Design the lid over the encoder room of a motor, 3,000 a year. From the shaft axis, the casting's rear face is 95.9 mm wide and runs from 47.9 mm below to 49.5 mm above, narrowing to a tower 69 mm wide at the top and to a foot 42 mm wide at the bottom. Four pads, 4.6 mm across with M3 threads, stand 0.65 mm proud of that face at (±29.5, 38) and (±28, −31). A sponge seal, 1 mm thick when free, lies round the room and has to stay squeezed between the pads. Coolant splashes the lid, the casting gets hot, and the lid is taken off to reach the encoder. The motor's 230 V leads also run through the room, so the lid has to be earthed through the casting.

The lid's only steady load is the sponge, which pushes it outward between screws up to 69 mm apart. Stiffness decides, so I take steel, three times as stiff as aluminium of the same thickness. It is 1.5 mm galvanised DX51D, painted against the coolant on its outer face and edges only. The back stays bare zinc, because the lid is earthed where it bears on the four pads.

A flat piece needs no bends and no tool: it is cut by laser, which at 3,000 a year is cheaper to start than a blanking die.

The lid bears on the four pads, so at the screws the sponge is pressed from 1 to 0.65 mm and no further, as long as the pads hold. Round its hole each pad bears on only 7.5 mm², so the screws are driven to 0.5 N·m: about 830 N each, or 110 MPa. The 1.2 N·m that an M3 of class 8.8 can take would press with about 265 MPa and crush the cast aluminium, which yields near 160 MPa. The outline follows the casting but lies 0.5 mm inside it at the sides and below, so that no edge overhangs. That makes it 94.9 mm wide and 95.4 mm high. The four holes are 3.4 mm, plain clearance for M3.

CAD program (CadQuery, mm):

```python
"""Rear cover."""

import math
import cadquery as cq

BODY = 97
REAR_L = 35.5
LUG_T = 3.2
PAD_EDGE = 21.5
PAD_FOOT = 43.5
SKIRT_REAR = 28
TOWER_HALF, TOWER_FOOT, TOWER_TOP = 35, 31.5, 49.5
COVER_T = 1.5
COVER_INSET = 0.5
COVER_SCREWS = [(x * side, y) for x, y in ((29.5, 38), (28, -31)) for side in (-1, 1)]
DRAFT_LONG = 1
CLEARANCE = {3: 3.4, 4: 4.5}


def lean(depth, angle):
    return depth * math.tan(math.radians(angle))


def both_sides(half):
    return [*half, *[(-x, y) for x, y in reversed(half)]]


def inset_corners(corners, by):
    """The corners of a counter-clockwise polygon whose sides have all moved inward."""
    points = [cq.Vector(*p) for p in corners]
    inward = [cq.Vector(0, 0, 1).cross((b - a).normalized()) for a, b in zip(points, points[1:] + points[:1])]
    moved = [p + (inward[k - 1] + inward[k]) * (by / (1 + inward[k - 1].dot(inward[k]))) for k, p in enumerate(points)]
    return [(p.x, p.y) for p in moved]


REAR_RADII = [3.2, 2, 2, 3.2, 3, 2, 2]


def rear_corners(skirt, top):
    """The rear casting's section: flat pads on three sides, corners cut back for the screws, the tower on top."""
    foot = PAD_EDGE + (PAD_FOOT - skirt) * (TOWER_FOOT - PAD_EDGE) / (PAD_FOOT - TOWER_HALF)
    return both_sides([(PAD_EDGE, -BODY / 2), (PAD_EDGE, -PAD_FOOT), (foot, -skirt), (BODY / 2, -skirt), (BODY / 2, PAD_EDGE), (PAD_FOOT, PAD_EDGE), (TOWER_HALF, TOWER_FOOT), (TOWER_HALF, top)])


REAR_INSET = lean(REAR_L - LUG_T, DRAFT_LONG)

corners = inset_corners(rear_corners(SKIRT_REAR, TOWER_TOP - 0.5), REAR_INSET + COVER_INSET)
cover = cq.Workplane("XY").polyline(corners).close().extrude(COVER_T)
for (x, y), radius in zip(corners, [*REAR_RADII, 2, 2, *REAR_RADII[::-1]]):
    cover = cover.edges("|Z").edges(cq.selectors.NearestToPointSelector((x, y, COVER_T / 2))).fillet(radius)

result = (
    cover.faces(">Z")
    .workplane(origin=(0, 0, 0))
    .pushPoints(COVER_SCREWS)
    .hole(CLEARANCE[3])
)
```
